Close the rear of a tubular motor drive and hold its cable, so that a tug never reaches the solder joints. Datum: the rear face of the drive's sleeve, on the axis, positive outward, in mm.

The sleeve is 15 outside and 12.0 inside, free to 6.8 deep, with a radial M2 set screw at −2.0. A round circuit board, 11.8 across, is bonded to the cap with its rear face at −3.8. Eight cable cores are soldered to it within 4.3 of the axis, and their joints stand up toward the cap.

The cable is 4.2 thick and wears a rubber bush, 5.2 across, from 0.4 to 9.4. A separate half-round clamp presses on it from one side of the axis, from 0.1 to 9.4, with M2 x 6 screws at 4.3 either side of the axis and 2.6 behind the datum. Its screws reach 4 past the axis plane. The cap must sit at one set angle, with the clamp on the side away from the sleeve's set screw. 900 a year.

Since the clamp closes one side, the cap is a full ring inside the sleeve and a half shell behind it. I turn the whole shape from 6061-T6, mill half of it away behind the sleeve, and anodise it black.

The spigot is 11.96 mm in diameter and 3.8 long, and slides into the sleeve. A 2.1 mm dimple at −2.0 takes the point of the set screw, which both holds the cap and fixes its angle.

The spigot's front is hollowed to 9 mm diameter, 3 mm deep. The solder joints sit in that hollow, and the remaining rim carries the board.

Behind the sleeve, a 15 mm collar 5.2 long holds the two M2 threads, and a 10.2 mm boss adds 4.2 mm of grip. The cable's bore is 5.0 mm against the bush's 5.2, so the rubber is squeezed when the screws are tightened and a pull goes into the cap.

CAD program (CadQuery, mm):

```python
"""End cap."""

import cadquery as cq

BREAK = 0.3  # broken edges
SLEEVE_D = 15.0
BOSS_D = 10.2
CAP_L = 5.2
BOSS_L = 4.2
CAP_SCREW_Y = 4.3
SLIP = 0.04
GRUB_L = 2.0
CAP_SEAT, CAP_SPIGOT, CAP_ROOM, CAP_ROOM_L, CAP_LOCK, CAP_DIMPLE = 12.0, 3.8, 9.0, 3.0, 2.0, 2.1
BUSH_BORE = 5.0


def half_section(points):
    """The half section of a turned piece, from (diameter, z) points."""
    return cq.Workplane("XZ").polyline([(d / 2, z) for d, z in points]).close()


CAP_OUTSIDE = [(SLEEVE_D, 0), (SLEEVE_D, CAP_L - BREAK), (SLEEVE_D - 2 * BREAK, CAP_L), (BOSS_D, CAP_L), (BOSS_D, CAP_L + BOSS_L - BREAK),
               (BOSS_D - 2 * BREAK, CAP_L + BOSS_L), (BUSH_BORE, CAP_L + BOSS_L)]
CAP_SCREWS = [(y, CAP_L / 2) for y in (-CAP_SCREW_Y, CAP_SCREW_Y)]

spigot = CAP_SEAT - SLIP
cap = half_section([
    *CAP_OUTSIDE, (BUSH_BORE, CAP_ROOM_L - CAP_SPIGOT), (CAP_ROOM, CAP_ROOM_L - CAP_SPIGOT), (CAP_ROOM, -CAP_SPIGOT),
    (spigot - 2 * BREAK, -CAP_SPIGOT), (spigot, BREAK - CAP_SPIGOT), (spigot, 0)]).revolve(360, (0, 0), (0, 1))

# the set screw clocks and holds it here
dimple = cq.Workplane("YZ", origin=(-SLEEVE_D / 2, 0, -CAP_LOCK)).circle(CAP_DIMPLE / 2).extrude(GRUB_L)
other_half = cq.Workplane("XY").box(SLEEVE_D, 2 * SLEEVE_D, CAP_L + BOSS_L, centered=(False, True, False))
screws = cq.Workplane("YZ").pushPoints(CAP_SCREWS).circle(2 / 2).extrude(-SLEEVE_D)

result = cap.cut(dimple).cut(other_half).cut(screws)
```
